This part carries a robot's wrist from its forearm roll joint. 50 a year, indoors, under covers.

- Datum: the wrist axis (y) where the forearm axis (z) crosses it.
- Roll seat: faces −z at z = −251. Wrist seat: faces −y at y = 17. Each has a 58 mm pilot, six M3 on a 64 mm circle with up to 7 mm of thread used, and a 3 mm pin.
- The roll seat takes a sensor flange, whose M4 screws (28 mm circle, heads 7) are driven along z from the wrist's side.
- The wrist seat takes a motor unit whose 57 mm board, with its plugs, ends at y = 82 and is serviced from +y.
- A 5.4 mm cable harness runs inside the part, from the roll seat's bore to that board.
- The wrist folds back beside the part: between 40 and 130 mm from the wrist axis, y −44 to 44 must stay free.
- Covers: M3 at x = ±13, y = ±47, z = −246; 105 mm bore round the forearm.
- Worst load: 100 N along x, 149 mm beyond the wrist axis.

The wrist needs the middle of the forearm's far end for itself, so the frame must step aside. It starts as a tube round the roll axis, narrows to a hollow blade beyond y = 60, and returns to a barrel round the wrist axis. A356 cast round a sand core gives this bent, closed shape in one piece, with 4.5 mm walls.

The blade is the slender place, about 40 x 44 mm. At z = −115 the push bends it with 100 × 0.264 = 26 N m, which is roughly 6 MPa, so stiffness and castability decide the wall rather than strength.

Where the tube turns aside, a 42 mm opening on the roll axis lets a key reach the flange's screws, whose heads span 35 mm. A 60 mm opening behind the barrel passes the 57 mm board.

Both seats are milled, with M3 threads 9 mm deep. The cover lugs are milled flush with the roll seat's face.

The part in build123d (millimetres):

```python
"""Forearm frame. Of the robot's axes, 5 is the forearm's roll and 6 the wrist; 1 to 4 come before them in the arm."""

import math
from bisect import bisect
from functools import cache
from itertools import accumulate
from typing import NamedTuple
from build123d import *
from build123d.topology.utils import BRepOffsetAPI_ThruSections as Lofter

X, Y, Z = Vector(1, 0, 0), Vector(0, 1, 0), Vector(0, 0, 1)
UPPER_ARM = 316
FOREARM = 384
SHOULDER_SEAM = 193  # from axis 2 to the seams of axes 1 and 3
ELBOW_SEAM = UPPER_ARM - SHOULDER_SEAM  # from axis 4 to the seams of axes 3 and 5
FOREARM_SEAM = FOREARM - ELBOW_SEAM  # from axis 6 back to the seam of axis 5
PITCH = {2: 0.4, 2.5: 0.45, 3: 0.5, 4: 0.7, 5: 0.8, 6: 1, 8: 1.25}
TIGHT = 0.03


class Size(NamedTuple):
    name: str
    face: float  # from the seam to the frame's face, on either side
    d: float  # reducer, housing flange and torque flange
    pilot: float
    circle: float  # screw circle in the frames
    m: float
    screws: int
    seat_screw: float  # length of those through reducer and housing
    rim_screw: float  # length of those through the torque flange's rim
    hub_circle: float
    hub_m: float
    hub_count: int
    hub_screw: float
    flange: float  # thickness of the housing's flange
    web: float  # thickness of the torque flange
    slot: float  # radius of the slots between its spokes
    gear: float  # pitch diameter of the strain wave gear
    stator: float  # its outside diameter
    bore: float  # and its bore
    stack: float
    brake: float  # length of the brake
    mount_screw: float
    collar: float  # depth of the frame's collar
    hold_screw: float  # length of the two that keep reducer and housing together out of the frame
    longer: float = 0  # how far a long cup moves motor and output away from the seam

    @property
    def kin(self):  # the size whose bearing plate, brake and torque flange it has
        return LARGE if self.longer else self

    @property
    def gear_flange(self):  # where the seat screws bear
        return GEAR_FLANGE + self.longer

    @property
    def gear_back(self):  # where the cup meets the output
        return GEAR_BACK + self.longer

    @property
    def hold_seat(self):  # where the holding screws bear
        return self.hold_screw - self.face + 0.5

    @property
    def front(self):  # front of the housing
        return self.flange - self.face

    @property
    def output(self):  # output face of the reducer
        return self.face - self.web

    @property
    def stack_top(self):
        return self.front - 10

    @property
    def floor(self):  # inside of the housing's rear wall
        return self.stack_top - self.stack - 5

    @property
    def back(self):  # back of the housing
        return self.floor - REAR_WALL

    @property
    def mount(self):  # where the board mount stands on the brake
        return self.back - self.brake

    @property
    def board(self):  # underside of the drive board
        return self.mount - MOUNT_HEIGHT


LARGE = Size("Large", 21, 85, 70, 77, 4, 8, 30, 16, 34, 6, 8, 16, 4, 8, 28, 63, 60, 42, 20, 12, 20, 15, 20)
SMALL = Size("Small", 17, 70, 58, 64, 3, 6, 25, 12, 28, 4, 6, 12, 3, 6, 22, 43, 50, 31, 13, 8, 16, 12, 16)
DOWEL_D = 3
DOWEL_DEPTH = 5.5
GEAR_FLANGE = 1
GEAR_BACK = -0.5
REAR_WALL = 4
MOUNT_HEIGHT = 11
ROLL_SETBACK = 7  # axis 5 lies this far behind its seam
SEAM_SCREW, SEAM_SCREW_Y, FOREARM_SEAM_SCREW = 16, 47, 15  # the shells' screws beside a seam
LUG_X = 13
LUG_R = 52
LUG_ROOT = 6.5
FRAME_WALL = 4.5
SMALL_COLLAR_R = 37
STOCK = 2
DRAFT = 1.5


def rod(a, b, r, r_end=None):
    """Round bar with ball ends from a to b."""
    (i, j, k), span, taper = [q - p for p, q in zip(a, b)], math.dist(a, b) ** 2 or 1, (r_end or r) - r

    def form(p):
        x, y, z = p[0] - a[0], p[1] - a[1], p[2] - a[2]
        t = min(max((x * i + y * j + z * k) / span, 0), 1)
        far = math.hypot(x := x - t * i, y := y - t * j, z := z - t * k) or 1e-9
        return far - r - t * taper, (x / far, y / far, z / far)
    return form


def ball(at, r):
    return rod(at, at, r)


def flat(at, normal):
    """All that lies behind a plane."""
    i, j, k = Vector(normal).normalized()
    return lambda p: ((p[0] - at[0]) * i + (p[1] - at[1]) * j + (p[2] - at[2]) * k, (i, j, k))


def hollow(form):
    def other(p):
        far, (i, j, k) = form(p)
        return -far, (-i, -j, -k)
    return other


def joined(one, two, radius):
    """Both forms, with a fillet in the corner between them."""
    def form(p):
        (a, m), (b, n) = one(p), two(p)
        u, v, c = radius - a, radius - b, max(m[0] * n[0] + m[1] * n[1] + m[2] * n[2], -0.95)
        if u <= c * v or v <= c * u or c > 0.99999:
            return (a, m) if a < b else (b, n)
        out = [((u - c * v) * i + (v - c * u) * j) / (1 - c * c) for i, j in zip(m, n)]
        far = math.sqrt((u * u + v * v - 2 * c * u * v) / (1 - c * c))
        return radius - far, [w / far for w in out]
    return form


def trimmed(one, two, radius):
    """What both forms share, with its edge rounded."""
    return hollow(joined(hollow(one), hollow(two), radius))


def barrel(x, r, back, cap, crown, edge, r_cap=None):
    """Joint barrel along y at x, from its flat back to a crowned cap."""
    tube = trimmed(rod((x, back, 0), (x, cap, 0), r, r_cap), flat((0, back, 0), (0, -1, 0)), 14)
    return trimmed(tube, ball((x, cap - crown, 0), crown), edge)


def tube(rows):
    """Oval tube along z through rows (z, y from, y to, half its width in x), which guide it as a spline's poles do."""
    heights, poles = [r[0] for r in rows], [r[1:] for r in (rows[0], *rows, rows[-1])]

    def row(z):
        k = min(max(bisect(heights, z) - 1, 0), len(rows) - 2)
        t = min(max((z - heights[k]) / (heights[k + 1] - heights[k]), 0), 1)
        a, b, c, d = (1 - t) ** 3, 3 * t ** 3 - 6 * t * t + 4, -3 * t ** 3 + 3 * t * t + 3 * t + 1, t ** 3
        return [(a * p + b * q + c * r + d * s) / 6 for p, q, r, s in zip(*poles[k:k + 4])]

    def form(p):
        (y0, y1, half), (u0, u1, wider) = row(p[2]), row(p[2] + 1)
        a, b = p[0] / half, (2 * p[1] - y0 - y1) / (y1 - y0)
        size = math.hypot(a, b) or 1e-9
        slope = (a / half / size, 2 * b / (y1 - y0) / size, math.hypot(p[0] / wider, (2 * p[1] - u0 - u1) / (u1 - u0)) - size)
        steep = max(math.hypot(*slope), 1 / 60)
        return (size - 1) / steep, [s / steep for s in slope]
    return form


def onto(form, p, inset):
    """The nearest point that lies inset under the form's face."""
    for _ in range(4):
        far, (i, j, k) = form(p)
        far += inset
        p = (p[0] - far * i, p[1] - far * j, p[2] - far * k)
        if abs(far) < 0.15:
            break
    return p


def met(form, start, ray, inset=0, reach=1):
    """Where a ray from inside meets the form's face."""
    for _ in range(25):
        far = form(point := [c + reach * w for c, w in zip(start, ray)])[0] + inset
        reach -= max(far, -15)
        if abs(far) < 0.1:
            break
    return onto(form, point, inset)


def evened(points, count):
    """So many points at even steps along a chain of points."""
    run = [0, *accumulate(math.dist(a, b) for a, b in zip(points, points[1:]))]
    spots = [(min(bisect(run, s := run[-1] * k / (count - 1)), len(points) - 1), s) for k in range(count)]
    return [[u + (v - u) * (s - run[i - 1]) / (run[i] - run[i - 1] or 1) for u, v in zip(points[i - 1], points[i])] for i, s in spots]


def section(form, centre, axis, side, cone, inset, count):
    """The points where a cone of rays about the axis meets the form's face."""
    plane, out, on = Plane(centre, x_dir=side - axis * side.dot(axis), z_dir=axis), math.sin(math.radians(cone)), math.cos(math.radians(cone))
    start, ways = tuple(centre), list(zip(plane.x_dir, plane.y_dir, axis))
    turns = [2 * math.pi * k / count for k in range(count)]
    return [met(form, start, [(u * math.cos(t) + v * math.sin(t)) * out + w * on for u, v, w in ways], inset) for t in turns]


def sections(form, spine, side, inset=0, closed=True, rings=48, count=56):
    """Even sections of a form along a spine of (point, direction) stations; a closed one ends in a dome."""
    net, stations, side = [], [(Vector(at), Vector(way).normalized()) for at, way in spine], Vector(side)
    for (a, m), (b, n) in zip(stations, stations[1:]):
        many = math.ceil(((b - a).length + m.get_angle(n)) / 12)
        net += [section(form, a + (b - a) * (k / many), (m + (n - m) * (k / many)).normalized(), side, 90, inset, count) for k in range(many)]
    net += [section(form, *stations[-1], side, cone, inset, count) for cone in (range(90, 1, -11) if closed else [90])]
    for _ in range(3):
        net = [[onto(form, p, inset) for p in ring] for ring in zip(*(evened(line, rings) for line in zip(*net)))]
        net = [[onto(form, p, inset) for p in evened([*ring, ring[0]], count + 1)[:-1]] for ring in net]
    net = [[Vector(p) for p in ring] for ring in net]
    for k in (0, -1):  # the end sections are flat
        middle = sum(net[k], Vector()) / count
        normal = (net[k][0] - middle).cross(net[k][count // 4] - middle).normalized()
        net[k] = [p - normal * (p - middle).dot(normal) for p in net[k]]
    return net


def lofted(*form, **how):
    """A smooth solid through the sections, each kept in its own sense of turning."""
    skin = Lofter(True, False)
    skin.CheckCompatibility(False)
    for ring in sections(*form, **how):
        skin.AddWire(Wire([Edge.make_spline(ring, periodic=True, parameters=list(range(len(ring) + 1)))]).wrapped)
    return Solid(skin.Shape())


FOREARM_BEND = [((0, 0, -240), Z), ((0, 78, -128), Z), ((0, 90, -75), Z), ((0, 78, -10), (0, -0.7, 0.7)), ((0, 38, 0), -Y)]
BLADE_FRAME_ROWS = [(-290, -37, 37, 37), (-265, -37, 37, 37), (-240, -37, 37, 37), (-215, -34, 46, 37), (-190, -16, 58, 34), (-165, 16, 78, 29), (-140, 47, 95, 24),
                    (-115, 63, 103, 22), (-90, 68, 109, 22), (-65, 68, 111, 22), (-40, 66, 108, 24), (-15, 62, 98, 26), (10, 62, 88, 22), (35, 68, 78, 8)]
FOREARM_FRAME = (joined(trimmed(tube(BLADE_FRAME_ROWS), flat((0, 0, 15), Z), 8), barrel(0, SMALL_COLLAR_R + 1, -30, 95, 200, 14), 12),
                 [((0, 0, -FOREARM_SEAM + 4), Z), *FOREARM_BEND, ((0, 10, 0), -Y)], X)


def chamfered(points):
    """An outline's points; a third number breaks that corner."""
    out = []
    for before, (*at, last), after in zip(points[-1:] + points[:-1], [(*p, 0)[:3] for p in points], points[1:] + points[:1]):
        out += [tuple(a + (b - a) * last / math.dist(at, to[:2]) for a, b in zip(at, to)) for to in ((before, after) if last else (after,))]
    return out


def half_section(points, plane=Plane.XY):
    """A sketch of (r, z) points, to be revolved about the plane's z."""
    return Face(Wire.make_polygon([plane.from_local_coords((r, 0, z)) for r, z in chamfered(list(points))]))


def turned(points, plane=Plane.XY, mode=Mode.ADD):
    return revolve(half_section(points, plane), Axis(plane.origin, plane.z_dir), mode=mode)


def circle_of(d, count, start=0):
    return [(d / 2 * math.cos(a), d / 2 * math.sin(a)) for a in (math.radians(start + 360 * k / count) for k in range(count))]


def pins(points, d, z0, z1, plane=Plane.XY):
    """Cylinders along the plane's z, between two heights."""
    return [Solid.make_cylinder(d / 2, abs(z1 - z0), Plane(plane.from_local_coords((x, y, min(z0, z1))), plane.x_dir, plane.z_dir)) for x, y in points]


def holes(points, d, z0, z1, plane=Plane.XY):
    add(pins(points, d, z0, z1, plane), mode=Mode.SUBTRACT)


def blind_threads(points, m, top, depth, plane=Plane.XY):
    """Threads down from top, drilled two pitches deeper."""
    holes(points, m, top, top - depth, plane)
    holes(points, m - PITCH[m], top, top - depth - 2 * PITCH[m], plane)


def reamed(points, d, top, depth, plane=Plane.XY):
    holes(points, d, top, top - depth, plane)
    holes(points, round(d - 0.2, 1), top, top - depth - 0.6, plane)


MIDDLE = [(0, 0)]


def mouth(at, out):
    """Where a joint meets a link: origin in the seam, z out of the link."""
    return Plane(at, x_dir=X, z_dir=out)


FOREARM_END, FOREARM_SIDE = mouth((0, 0, -FOREARM_SEAM), -Z), mouth((0, 0, 0), -Y)
FOREARM_ROLL = FOREARM_END.offset(ROLL_SETBACK)


def seam_screws(end, depth=SEAM_SCREW):
    """Planes on the lugs' sides, z outward, one for each shell screw beside a seam."""
    return [Plane(end.from_local_coords((side * LUG_X, y, -depth)), x_dir=Y, z_dir=X * side) for side in (1, -1) for y in (SEAM_SCREW_Y, -SEAM_SCREW_Y)]


def collar(size, outside, bore=None):
    """Half section of the collar behind a joint's face, with a sloping back."""
    inside, back = (bore or size.pilot) / 2 - STOCK, -size.face - size.collar
    return [(inside, 0), (outside, 0), (outside, back - (outside - inside) / 3), (inside, back)]


def drafted(plane, pull, top, bottom):
    """Keeps what lies between two heights, with draft on both faces from the parting."""
    fall = 2 * LUG_R * math.tan(math.radians(DRAFT))
    with BuildSketch(Plane(plane.origin, pull, pull.cross(plane.z_dir))) as roof:
        Polygon((0, bottom), (2 * LUG_R, bottom + fall), (2 * LUG_R, top - fall), (0, top), (-2 * LUG_R, top - fall), (-2 * LUG_R, bottom + fall), align=None)
    extrude(roof.sketch, 3 * LUG_R, both=True, mode=Mode.INTERSECT)


def lug_pad(end, r, back, pull=X):
    """The oval cast pad from which a collar and its two lugs are milled."""
    with BuildPart() as pad:
        with BuildSketch(end):
            Ellipse(r + 3, LUG_R + 4)
            Circle(r - 3, mode=Mode.SUBTRACT)
        extrude(amount=-2 * back)
        drafted(end, pull, -7, 0.5 - back)
    return pad.part


@cache
def lug_outline(r):
    """A collar with its two lugs, as milled."""
    with BuildSketch() as outline:
        Circle(LUG_R)
        Rectangle(2 * LUG_X, 3 * LUG_R, mode=Mode.INTERSECT)
        Circle(r)
        fillet([v for v in outline.vertices() if abs(abs(v.X) - LUG_X) < 1e-6 and math.hypot(v.X, v.Y) < r + 1], LUG_ROOT)
    return outline.sketch


def mill_lugs(end, r, front, back):
    with BuildSketch() as waste:
        Circle(LUG_R + 5)
        add(lug_outline(r), mode=Mode.SUBTRACT)
    extrude(end.offset(-back) * waste.sketch, back + 12, dir=end.z_dir, mode=Mode.SUBTRACT)
    holes(MIDDLE, 2 * LUG_R + 8, -front, 12, end)


def mill_seat(side, size, room):
    """Face, pilot bore and screw circle for a joint."""
    holes(MIDDLE, 2 * room, -size.face, 30, side)
    turned([(0, 0), (size.pilot / 2 + 0.5, 0), (size.pilot / 2 + 0.5, -size.face), (size.pilot / 2, -size.face - 0.5),
            (size.pilot / 2, -size.face - size.collar - 2), (0, -size.face - size.collar - 2)], side, Mode.SUBTRACT)
    blind_threads(seat_screws(size), size.m, -size.face, seat_thread(size), side)
    reamed(seat_dowel(size), DOWEL_D - TIGHT, -size.face, DOWEL_DEPTH + 0.5, side)


def seat_screws(size):
    return circle_of(size.circle, size.screws)


def seat_dowel(size, way=1):
    return circle_of(size.circle, 1, way * 180 / size.screws)


def seat_thread(size):
    return max(size.seat_screw - size.face - size.gear_flange, size.rim_screw - size.web) + 2


def tap_lugs(end, depth=SEAM_SCREW):
    for side in seam_screws(end, depth):
        blind_threads(MIDDLE, 3, 0, LUG_THREAD, side)


class Casting(NamedTuple):
    """A cored frame as it leaves the sand: its outside, its room, the windows that the core's prints leave, and pads."""
    outside: Part
    room: Part
    windows: list
    pads: list = []


FOREARM_WINDOWS = (42, 60)
FOREARM_LUG_BACK = FOREARM_SEAM_SCREW + 5
LUG_THREAD = 8
SMALL_ROOM = 41


def cored(form, collars, **how):
    with BuildPart() as room:
        add(lofted(*form, inset=FRAME_WALL, rings=34, count=40, **how))
        for points, plane in collars:
            turned(points, plane, Mode.SUBTRACT)
    return lofted(*form, rings=34, count=40, **how), room.part


def bore_core(side, size, bore=None):
    return pins(MIDDLE, (bore or size.pilot) - 2 * STOCK + 0.2, 20, -size.face - size.collar - 3, side)


@cache
def forearm_casting():
    windows = [*bore_core(FOREARM_ROLL, SMALL), *bore_core(FOREARM_SIDE, SMALL), *pins(MIDDLE, FOREARM_WINDOWS[0], -225, -135), *pins(MIDDLE, FOREARM_WINDOWS[1], -75, -125, FOREARM_SIDE)]
    return Casting(*cored(FOREARM_FRAME, [(collar(SMALL, 42), FOREARM_ROLL), (collar(SMALL, 42), FOREARM_SIDE)], closed=False), windows,
                   [lug_pad(FOREARM_END, SMALL_COLLAR_R, FOREARM_LUG_BACK)])


def as_cast(casting):
    add(casting.outside)
    for window in casting.windows:
        add(window, mode=Mode.SUBTRACT)
    add(casting.room, mode=Mode.SUBTRACT)
    for pad in casting.pads:
        add(pad)


with BuildPart() as frame:
    as_cast(forearm_casting())
    mill_lugs(FOREARM_END, SMALL_COLLAR_R, SMALL.face - ROLL_SETBACK, FOREARM_LUG_BACK)
    tap_lugs(FOREARM_END, FOREARM_SEAM_SCREW)
    mill_seat(FOREARM_ROLL, SMALL, SMALL_COLLAR_R)
    mill_seat(FOREARM_SIDE, SMALL, SMALL_ROOM)

result = frame.part
```
